In a flame photometer, a mixture of propane, air and fine salt mist rises from a spray chamber to the burner head. This part is the way up.

- Below: a stainless lid with a 16 mm bore and, round it, a recess 22.1 mm wide and 4 mm deep. Heights are from the recess floor.
- Above: a stainless burner head with a socket 20 mm wide and 12 mm deep, narrowing to 16 mm. The socket's end must stand 191.8 mm up.
- The head is lifted off by hand for cleaning; the lower joint is permanent and must be gas-tight.
- The head reaches about 300 °C, the tube about 70 °C.
- The ignition spark and flame current return to earth through this part.
- It passes through a 50 mm opening some 184 mm up.
- 150 a year.

Mist settles on any step, so the bore stays at 16 mm from the lid to the head. A tube of 22 × 3 mm gives that bore as bought and drops into the 22.1 mm recess. It is cut to 191.8 mm and welded all round to the lid, which seals the gas and makes the earth path. Stainless 304 welds well to the lid and withstands salt mist and heat.

Only the top needs turning. Over the last 12.5 mm the outside comes down to 19.96 mm, a sliding fit in the head's 20 mm socket. The wall there is still 2 mm. The seat is 0.5 mm longer than the socket, so the head rests on the tube's end and not on the shoulder, which fixes its height. In use the head is hotter than the tube and grows more, so the fit loosens and the head does not seize.

CAD program (CadQuery, mm):

```python
"""Burner tube. Here z is measured from the bench top under the photometer: the recess floor, where the tube stands, lies at z = 132.2."""

import cadquery as cq

SHEET = 1.2  # casework, bent at an inside radius of one thickness
PLAY = 0.04  # off a shaft that runs
EDGE = 0.5  # lead-in chamfers
FOOT_H = 5
CHAMBER_H = 120
BURNER_TUBE = 20
BURNER_TOP = 336

low, high = FOOT_H + SHEET + CHAMBER_H + 6, BURNER_TOP - 12

tube = (
    cq.Workplane("XY", origin=(0, 0, low))
    .circle((BURNER_TUBE + 2) / 2)
    .extrude(high - 12.5 - low)
    .faces("<Z")
    .edges()
    .chamfer(EDGE)
    .faces(">Z")
    .workplane()
    .circle((BURNER_TUBE - PLAY) / 2)
    .extrude(12.5)
    .faces(">Z")
    .edges()
    .chamfer(EDGE)
    .faces(">Z")
    .workplane()
    .hole(BURNER_TUBE - 4)
)

result = tube
```
